We need 2,000 pins a year for the cranks that lift a mower's cutting deck. Measured inward from the outer face of the frame's hollow rail, the pin passes two steel walls with 12 mm holes, at 0 to 4 mm and 23 to 26 mm, then a thrust washer and a bronze bush of 12 mm bore at 29 to 49 mm, which turns on the pin with the crank, and last a loose washer whose far face lies at 53 mm. The crank pulls with up to 1.3 kN in a plane at 47 mm and swings through 53 degrees; the pin must stand still in the rail, keep crank and washer on, and come out for service without cutting, after years in rain and dust.

The pin is a cantilever from the rail's inner wall. The load acts 21 mm beyond it, so the moment is 1.3 kN × 21 mm = 27 N m. On an 11.92 mm shank that makes 164 MPa, well within cold-drawn free-cutting steel, which also turns and cross-drills quickly. Zinc keeps rust off.

The first 25.5 mm under the head are 12.05 mm thick and press into both walls, so the pin can't turn with the crank. From there it drops to 11.92 mm, to run freely in the bush and pass the washer. An 18 mm head, 3 mm thick, stops it on the outer face.

A 3.2 mm cross hole at 55.2 mm takes a spring cotter of 2.8 mm wire, which stands 0.8 mm behind the washer and comes out by hand. The pin ends at 60 mm with a 1 mm chamfer that leads it in.

The model, in build123d:

```python
"""Pivot pin."""

from functools import cache
from math import radians, sin, tan
from build123d import *

RAIL_OUT = 292
RAIL_IN = 266
PIN_D = 11.92
PIN_SEAT = 12.05
PIN_HEAD = 18
PIN_HEAD_H = 3
PIVOT_PIN_L, PIVOT_SEAT_L, PIVOT_PIN_CROSS = 60, RAIL_OUT - RAIL_IN - 0.5, 55.2
COTTER_HOLE = 3.2


def rounded(*corners):
    """A polygon; a third number rounds that corner."""
    points, arcs = [Vector(*c[:2]) for c in corners], []
    for k, (corner, p) in enumerate(zip(corners, points)):
        a, b = (points[k - 1] - p).normalized(), (points[(k + 1) % len(points)] - p).normalized()
        r, half = corner[2] if len(corner) > 2 else 0, radians(a.get_angle(b)) / 2
        arcs.append((p + a * (r / tan(half)), p + (a + b).normalized() * (r / sin(half) - r), p + b * (r / tan(half))) if r else (p,))
    edges = []
    for arc, after in zip(arcs, arcs[1:] + arcs[:1]):
        edges += [Edge.make_three_point_arc(*arc)] if len(arc) > 1 else []
        edges += [Edge.make_line(arc[-1], after[0])] if (arc[-1] - after[0]).length > 1e-6 else []
    face = Face(Wire(edges))
    return face if face.normal_at().Z > 0 else -face


def turned(*corners):
    """A half section (radius, z) for revolving about z."""
    return Plane.XZ * rounded(*corners)


def pin_section(length, *neck):
    r = PIN_D / 2
    return [(0, PIN_HEAD_H), (PIN_HEAD / 2 - 0.8, PIN_HEAD_H), (PIN_HEAD / 2, PIN_HEAD_H - 0.8), (PIN_HEAD / 2, 0), *neck, (r, 1 - length), (r - 1, -length), (0, -length)]


@cache
def make_pivot_pin():
    """Its seat is pressed into both walls of the rail."""
    with BuildPart() as pin:
        revolve(turned(*pin_section(PIVOT_PIN_L, (PIN_SEAT / 2, 0), (PIN_SEAT / 2, -PIVOT_SEAT_L), (PIN_D / 2, -PIVOT_SEAT_L - 0.5))))
        with Locations(Plane.YZ), Locations((0, -PIVOT_PIN_CROSS)):
            Hole(COTTER_HOLE / 2)
    return pin.part


result = make_pivot_pin()
```
